Close the left side of a drone's body against grass and fingers. The panel comes off often for service.

Datum: x left of centre, y aft, z up. The top plate's underside is z 46.5. Below, close down to the middle plate's top, z 20, or ahead of y −52 to the bottom plate's, z 13. Posts 5 mm round above z 33.5 stand at (13.5, −54.5), (13.5, 12) and (12.2, 65). The nose wall's face at x 16.5 has an M2 thread at y −77.5, z 24.5.

A circuit board reaches x 22 from y −43.5 to −2.5, at z 24 to 26, with motor leads along its edge. They leave over the arms near y −43 and 13. Nuts 5.6 mm round stand 1.5 mm high on the middle plate at (22, −40.7), (29, −43.1), (20.4, −2.7) and (25.7, 2.4). A USB plug, 12.4 x 6.5 mm, enters at y −23, z 34.7. Two straps, 20 mm wide and 1.5 mm thick, pass inside the panel and under the top plate, at y −17 and 40. A video transmitter in a metal case reaches x 15.5 from y 23.5 to 54.5, at z 20 to 33. From y 61 aft the tail block closes the side.

Propellers sweep beyond x 27: stay inside x 26 above z 32, and x 36 below. The boards need cooling air. No load but knocks. 1,500 a year.

A thin, tough skin that snaps on is a job for injection moulded polycarbonate, 1.2 mm thick and slightly crowned, which stiffens it.

Two clips with 4.1 mm mouths snap onto the front and middle posts. One M2 screw at the nose keeps the panel from being torn off. At the tail a thin ledge rests against the rear post and stiffens the long edge; it sits low enough for the strap at y 40 to pass over it.

The board is wider than the body, so the skin swells locally to x 23.5 inside, 1.5 mm beyond the board's edge, for the leads. At each end of the swelling a hood carries the leads out over an arm. The hoods reach x 32.8, low down, below the height of the propellers.

The USB window is 13.4 x 7.4 mm, about 0.5 mm clear round the plug. Two slanted gills near the nose and six upright slots beside the transmitter let air through. A lower corner left open behind y 28 would cool well too, but it would stand 13 to 20 mm high: grass could get in, and fingers could touch the transmitter's hot case. So the skin runs down to z 20 and back to y 62, 1 mm past the tail block's front, and the slots are only 3 mm wide. Together they open about 250 mm², over twice as much as the gills. Shallow ribs and raised lines decorate the face.

The part in FreeCAD (millimetres):

```python
"""Left panel, lying on its side: x here is the brief's y, y its z, and z its x. The constants' names keep the brief's axes."""

import math
import FreeCAD as App
import Part
from FreeCAD import Vector

MIDDLE_T = 2
ARM_T = 5
ARM_Z = 13
CLEAR_HEIGHT = 26.5
MIDDLE_Z = ARM_Z + ARM_T
DECK_Z = MIDDLE_Z + MIDDLE_T
TOP_Z = DECK_Z + CLEAR_HEIGHT
M2_HOLE = 2.2
DRAFT = 1
STACK_Y = -23
NUT_H = 1.5
STANDOFF_D = 5
FRONT_POST, MID_POST = (13.5, -54.5), (13.5, 12)
TAIL_POST = (12.2, 65)
CAGE_HALF = 11.5
CHEEK_T = 5
PANEL_SCREW = (-77.5, 24.5)
BOTTOM_HALF = CAGE_HALF + CHEEK_T
STRAP_T = 1.5
PANEL_WALL = 1.2
PANEL_APEX = (21.1, -20, 28)
PANEL_REACH, PANEL_TAPER = 100, 3.8  # the skin falls in by the taper at that reach fore and aft
PANEL_RISE, PANEL_CROWN = 24, 1.6  # and by the crown at that rise above and below its apex
PANEL_TOP = TOP_Z - 0.3
PANEL_BOW = [(-100.5, ARM_Z, 1), (-95, 27, 25), (-78, PANEL_TOP, 8)]
PANEL_STERN = [(66, PANEL_TOP, 0.6), (66, 43.5, 2), (62, 40.5, 4), (62, DECK_Z, 1)]  # laps the tail block's front
SKIRT_Y = -52.5  # ahead of this the panel reaches down to the bottom plate
PANEL_EDGE = [*PANEL_BOW, *PANEL_STERN, (SKIRT_Y, DECK_Z, 0.6), (SKIRT_Y - 3, ARM_Z, 1)]
RELIEF_H = 0.5
BOW_RIM = [(-103, 11, 0), (-97, 28, 0), (-79, 48, 0), (-72, 48, 0), (-91.5, 26, 22), (-97.5, 11, 0)]
CREASE = [(2, 33.6, 0), (5, 33.6, 0), (28, 44.6, 0), (25, 44.6, 0)]
STERN_RIM = [(58, 18, 0), (60, 40, 0), (64, 40, 0), (64, 18, 0)]
RIB_Y, RIB_PITCH, RIB_COUNT, RIB_W = -43, 3.4, 18, 1.5
RIB_LOW, RIB_HIGH, RIB_RISE = 34.6, 44.2, 0.48
GILLS = [[(-91.5, 17.5, 0.8), (-88.5, 17.5, 0.8), (-84, 27.5, 12), (-69, 33.8, 0.8), (-72, 35.8, 0.8), (-86, 29.5, 14)], [(-73, 25, 0.8), (-69.8, 25, 0.8), (-64, 31.5, 0.8), (-67.2, 31.5, 0.8)]]
VENTS = [[(y, 23, 1), (y + 3, 23, 1), (y + 3, 37, 1), (y, 37, 1)] for y in range(29, 55, 5)]  # cool the video transmitter, too narrow for a finger
HOOD_ROOT_X, HOOD_FLARE = 18.5, 4
HOODS = [((-49, -28.5, 29.5, 9), (-48.2, -36.4, 26, 4), 32), ((-17.5, 15.5, 30, 8), (4.8, 11.7, 27.5, 2), 32.8)]
BLISTER_SPAN, BLISTER_X = (-40, 2), 24.7  # a blister joins the hoods, and leaves 23.5 mm from the centre for the circuit board with its motor leads
BLISTER_Z, BLISTER_SLOPE, BLISTER_ROUND = 28.4, 28, 3.5  # its shoulder
WIRE_EXITS = [(-43.1, 7.2, 24.6), (13, 5.6, 25)]  # y, width and top of the motor leads' ways
EXIT_FLARE = [(26, DECK_Z - 1, 0), (28.6, 24.7, 2), (34, 24.8, 0), (34, DECK_Z - 1, 0)]  # (x, z): the front way opens round the hood's corner, ahead of the arm's nut
USB_WINDOW = (13.4, 7.4, 2.5)  # in the left panel, for the 12.35 x 6.5 body of a USB-C plug
CLIP_Z, CLIP_W, CLIP_H = 38, 7.3, 7
CLIP_BORE, CLIP_MOUTH, CLIP_REACH, CLIP_POST = 5.1, 4.1, 2.4, 1.6
CLIP_ROOT_X, CLIP_POCKET_X = 19.9, 18.1
LEDGE_SPAN, LEDGE_X, LEDGE_T = (16, TAIL_POST[1]), 13.5, 1.1  # stiffens the panel's tail and rests on the rear standoff
LEDGE_Z = TOP_Z - STRAP_T - 0.7 - LEDGE_T / 2
PANEL_BOSS_D, PANEL_SEAT_D = 6.6, 4.4
BOARD_T = 1.6
GROMMET_H = 7.2
ESC_Z = DECK_Z + NUT_H + (GROMMET_H - BOARD_T) / 2
FC_Z = ESC_Z + GROMMET_H
FC_SIZE = (37, 37)
USB_SOCKET = (7.4, 9, 3.2)


def xy_plane(z=0):
    return App.Placement(Vector(0, 0, z), App.Rotation())


def xz_plane(y):
    """Its normal is -y."""
    return App.Placement(Vector(0, y, 0), App.Rotation(Vector(1, 0, 0), 90))


def yz_plane(x):
    return App.Placement(Vector(x, 0, 0), App.Rotation(Vector(1, 1, 1), 120))


def rounded(corners, plane=xy_plane()):
    """A closed outline through (x, y, corner radius)."""
    points = [plane.multVec(Vector(x, y, 0)) for x, y, _ in corners]
    count = len(points)
    turns = []
    for i, corner in enumerate(points):
        radius = corners[i][2]
        if not radius:
            turns.append((corner,))
            continue
        back = (points[i - 1] - corner).normalize()
        ahead = (points[(i + 1) % count] - corner).normalize()
        half = back.getAngle(ahead) / 2
        reach = radius / math.tan(half)
        inward = (back + ahead).normalize()
        turns.append((corner + back * reach, corner + inward * (radius / math.sin(half) - radius), corner + ahead * reach))
    edges = []
    for i, turn in enumerate(turns):
        if len(turn) == 3:
            edges.append(Part.Arc(*turn).toShape())
        edges.append(Part.LineSegment(turn[-1], turns[(i + 1) % count][0]).toShape())
    return Part.Wire(edges)


def prism(corners, amount, plane=xy_plane()):
    """A rounded outline, extruded along its plane's normal."""
    return Part.Face(rounded(corners, plane)).extrude(plane.Rotation.multVec(Vector(0, 0, amount)))


def drafted(x, y, width, height, z, depth, taper, radii=(0, 0)):
    """A block about (x, y) that starts at z and narrows by the taper; the radii are those of its low and high corners."""
    sections = []
    for along in (0, depth):
        grow = -abs(along) * math.tan(math.radians(taper))
        u, v = width / 2 + grow, height / 2 + grow
        low, high = [r + grow if r else 0 for r in radii]
        sections.append(rounded([(x + u, y - v, low), (x + u, y + v, high), (x - u, y + v, high), (x - u, y - v, low)], xy_plane(z + along)))
    return Part.makeLoft(sections, True, True)


def both_sides(half):
    """The corners of an outline that is symmetric about the y axis."""
    return [*half, *[(-x, y, r) for x, y, r in reversed(half)]]


def panel_skin(rise):
    """All that lies inboard of the panel's crowned face, moved out by rise."""
    x, y, z = PANEL_APEX
    sections = []
    for along in (-PANEL_REACH, 0, PANEL_REACH):
        crest = x + rise - PANEL_TAPER * (along / PANEL_REACH) ** 2
        lower, upper = [Vector(y + along, z + way * PANEL_RISE, crest - PANEL_CROWN) for way in (-1, 1)]
        base = Part.makePolygon([upper, Vector(upper.x, upper.y, 0), Vector(lower.x, lower.y, 0), lower])
        crown = Part.BSplineCurve()
        crown.interpolate([lower, Vector(y + along, z, crest), upper])
        sections.append(Part.Wire(base.Edges + [crown.toShape()]))
    return Part.makeLoft(sections, True, False, False, 8)


def hood(root, tip, tip_x, wall=0):
    """A wire hood that flares into the panel, or with a wall the room inside it."""
    run, sections = tip_x - HOOD_ROOT_X, []
    for t in (0, 0.25, 0.5, 0.75, 1):
        t *= 1 - wall / run
        sizes = []
        for a, b, way in zip(root, tip, (-1, 1, 1)):
            slope = (way * (b - a) - 3 * HOOD_FLARE * (1 - t) ** 2) / run
            sizes.append(a + (b - a) * t + way * (HOOD_FLARE * (1 - t) ** 3 - wall * math.hypot(1, slope)))
        (front, rear, top), low, radius = sizes, MIDDLE_Z - wall + t, root[3] + (tip[3] - root[3]) * t - wall / 2
        sections.append(rounded([(front, low, 0), (rear, low, 0), (rear, top, radius), (front, top, radius)], xy_plane(HOOD_ROOT_X + run * t)))
    return Part.makeLoft(sections, True, False, False, 8)


def blister(wall=0):
    """The swelling between the hoods, or with a wall the room inside it."""
    slope, x, low = math.radians(BLISTER_SLOPE), BLISTER_X - wall, MIDDLE_Z - wall + 1.5
    shoulder = BLISTER_Z + wall * (math.tan(slope) - 1 / math.cos(slope))
    section = [(low, HOOD_ROOT_X, 0), (shoulder + (x - HOOD_ROOT_X) * math.tan(slope), HOOD_ROOT_X, 0), (shoulder, x, BLISTER_ROUND - wall), (low, x, 0)]
    return prism(section, BLISTER_SPAN[1] - BLISTER_SPAN[0], yz_plane(BLISTER_SPAN[0]))


def panel_room():
    room = panel_skin(-PANEL_WALL)
    for sizes in HOODS:
        room = room.fuse(hood(*sizes, PANEL_WALL))
    return room.fuse(blister(PANEL_WALL))


def clip_pocket(post, height):
    """The room between a clip's jaws: it holds the standoff against a stop post, from the clip's underside up."""
    x, y = post
    radius, underside = CLIP_BORE / 2, CLIP_Z - CLIP_H / 2
    half = [(radius, x, 0), (radius, CLIP_POCKET_X, 0), (CLIP_POST / 2, CLIP_POCKET_X, 0), (CLIP_POST / 2, x + radius, 0)]
    points = [Vector(y + u, underside, v) for u, v, _ in both_sides(half)]
    bore = Part.Arc(points[-1], Vector(y, underside, x - radius), points[0]).toShape()
    outline = Part.Wire(Part.makePolygon(points).Edges + [bore])
    return Part.Face(outline).extrude(Vector(0, height, 0))


def side_panel():
    """The panel without its USB window."""
    relief = [prism(outline, 30) for outline in (BOW_RIM, CREASE, STERN_RIM)]
    for k in range(RIB_COUNT):
        y = RIB_Y + k * RIB_PITCH
        low = max(RIB_LOW, RIB_LOW + 0.8 + (y - CREASE[0][0]) * RIB_RISE)
        relief.append(Part.makeBox(RIB_W, RIB_HIGH - low, 30, Vector(y - RIB_W / 2, low, 0)))
    relief = panel_skin(RELIEF_H).common(relief)

    fittings = []
    for x, y in (FRONT_POST, MID_POST):
        clip = drafted(y, CLIP_Z, CLIP_W, CLIP_H, CLIP_ROOT_X, x - CLIP_REACH - CLIP_ROOT_X, 0.6)
        clip = clip.cut(clip_pocket((x, y), CLIP_H))
        mouth = [(CLIP_MOUTH / 2 + 0.8, x - CLIP_REACH - 0.1, 0), (CLIP_MOUTH / 2, x - CLIP_REACH + 0.9, 0), (CLIP_MOUTH / 2, x, 0)]
        clip = clip.cut(prism([(y + u, v, r) for u, v, r in both_sides(mouth)], 2 * CLIP_H, xz_plane(CLIP_Z + CLIP_H)))
        fittings.append(clip)
    ledge = drafted(sum(LEDGE_SPAN) / 2, LEDGE_Z, LEDGE_SPAN[1] - LEDGE_SPAN[0], LEDGE_T, LEDGE_X, 6, -DRAFT)
    standoff = Part.makeCylinder(STANDOFF_D / 2, 2 * LEDGE_T, Vector(TAIL_POST[1], LEDGE_Z - LEDGE_T, TAIL_POST[0]), Vector(0, 1, 0))
    fittings.append(ledge.cut(standoff))
    fittings.append(Part.makeCone(PANEL_BOSS_D / 2, PANEL_BOSS_D / 2 + 0.1, 5, Vector(*PANEL_SCREW, BOTTOM_HALF)))
    fittings = panel_skin(-PANEL_WALL / 2).common(fittings)

    panel = panel_skin(0).fuse(relief)
    for sizes in HOODS:
        panel = panel.fuse(hood(*sizes))
    panel = panel.fuse(blister())
    panel = panel.cut(panel_room())
    panel = panel.common(prism(PANEL_EDGE, 40))
    eaves = [(HOOD_ROOT_X, MIDDLE_Z, 0), (40, MIDDLE_Z, 0), (40, DECK_Z + 0.25, 0), (HOOD_ROOT_X, DECK_Z + 0.01, 0)]
    panel = panel.cut(prism([(z, x, r) for x, z, r in eaves], 75, yz_plane(SKIRT_Y + 0.6)))  # draft under the hoods
    panel = panel.fuse(fittings).removeSplitter()
    for gill in GILLS + VENTS:
        panel = panel.cut(prism(gill, 30))
    for y, width, top in WIRE_EXITS:
        panel = panel.cut(drafted(y, (MIDDLE_Z + top) / 2, width, top - MIDDLE_Z, 23, 12, -0.6, (0, 2)))
    panel = panel.cut(prism([(z, x, r) for x, z, r in EXIT_FLARE], -9, yz_plane(WIRE_EXITS[0][0])))
    seat_x = BOTTOM_HALF + PANEL_WALL
    panel = panel.cut(Part.makeCylinder(PANEL_SEAT_D / 2, 5, Vector(*PANEL_SCREW, seat_x)))
    return panel.cut(Part.makeCylinder(M2_HOLE / 2, 4, Vector(*PANEL_SCREW, seat_x - 2)))


width, height, radius = USB_WINDOW
window = drafted(STACK_Y, FC_Z + BOARD_T + USB_SOCKET[2] / 2, width, height, FC_SIZE[0] / 2, 5, -DRAFT, (radius, radius))

result = side_panel().cut(window).removeSplitter()
Part.show(result)
```
